Seven lines, in a bundle 15 mm across, run through the hollow drive that rolls a robot's forearm. They need shielding from the drive's spinning bore.
- Datum: the forearm's inner face, on the wrist side. Distances run back from it, towards the elbow.
- The forearm has a 20 mm H7 hole to 9 mm, with a seat 31 mm wide and 2 mm deep at its mouth.
- A flat ring with a 26.5 mm hole, 2 mm thick, is screwed down over that seat.
- From 21 to 73 mm the drive's 21 mm bore spins at up to 3,100 rpm. Six screw heads on its end spin with it, as far as 76 mm and no nearer than 11 mm to the axis.
- The forearm rolls ±195°, and the lines twist and rub at both ends.
- The part goes in from the wrist side.
- 400 a year.

The part turns with the forearm, and the lines slide in it as they twist. Acetal is smooth against cable jackets and machines well, so I turn it from rod, drilled through first.

There is little room between the bundle and the spinning bore. An outside of 19.92 mm leaves 0.5 mm to the bore, and an inside of 17 mm leaves 1 mm round the lines, with a wall of almost 1.5 mm between.

The tube runs 86 mm back, 10 mm past the last spinning edge, that of the screw heads, so a sagging line can't touch it.

A collar of 30 × 2 mm fills the seat, and the screwed ring holds it there without any screw in the plastic. A head of 26 mm passes through that ring and stands 4 mm high. It gives the wrist-side mouth enough thickness for a 4 mm radius. The thin rear end takes 1 mm.

The part in build123d (millimetres):

```python
"""Axis 4 cable tube. z = 0 is the forearm's inner face, and z points to the wrist."""

from build123d import *

PLAY = 0.04
MOUTH_R = (4, 1)
TUBE_4_D, TUBE_4_BORE, TUBE_4_L, TUBE_4_COLLAR, TUBE_4_HEAD = 20, 17, 86, (30, 2), (26, 4)


def on(frame, plane):
    return Plane(frame * plane.location)


def turned(profile, plane=Plane.XY, rounds=()):
    """A profile of (radius, height) revolved about the plane's normal; rounds: the corners that have a radius, as (corner, radius)."""
    with BuildPart() as body:
        with BuildSketch(on(plane.location, Plane.XZ)) as section:
            with BuildLine():
                Polyline(*profile, close=True)
            make_face()
            for corner, radius in rounds:
                fillet(section.vertices().sort_by_distance((*corner, 0))[0], radius)
        revolve(axis=Axis(plane.origin, plane.z_dir))
    return body.part


def chamfered(profile):
    """A turned profile; a third number breaks that corner by so much."""
    points = []
    for before, (r, z, *edge), after in zip(profile[-1:] + profile, profile, profile[1:] + profile[:1]):
        ways = [Vector(p[0] - r, p[1] - z).normalized() for p in (before, after)]
        points += [(r + edge[0] * way.X, z + edge[0] * way.Y) for way in ways] if edge else [(r, z)]
    return points


def mouths(profile):
    """The radii at both ends of a cable way; its profile begins and ends on the bore."""
    return list(zip((profile[-1], profile[0]), MOUTH_R))


TUBE_4_PROFILE = chamfered([(TUBE_4_BORE / 2, -TUBE_4_L), (TUBE_4_D / 2 - PLAY, -TUBE_4_L, 0.3), (TUBE_4_D / 2 - PLAY, -TUBE_4_COLLAR[1]), (TUBE_4_COLLAR[0] / 2, -TUBE_4_COLLAR[1], 0.3),
                            (TUBE_4_COLLAR[0] / 2, 0, 0.3), (TUBE_4_HEAD[0] / 2, 0), (TUBE_4_HEAD[0] / 2, TUBE_4_HEAD[1], 0.3), (TUBE_4_BORE / 2, TUBE_4_HEAD[1])])

with BuildPart() as tube:
    add(turned(TUBE_4_PROFILE, rounds=mouths(TUBE_4_PROFILE)))

result = tube.part
```
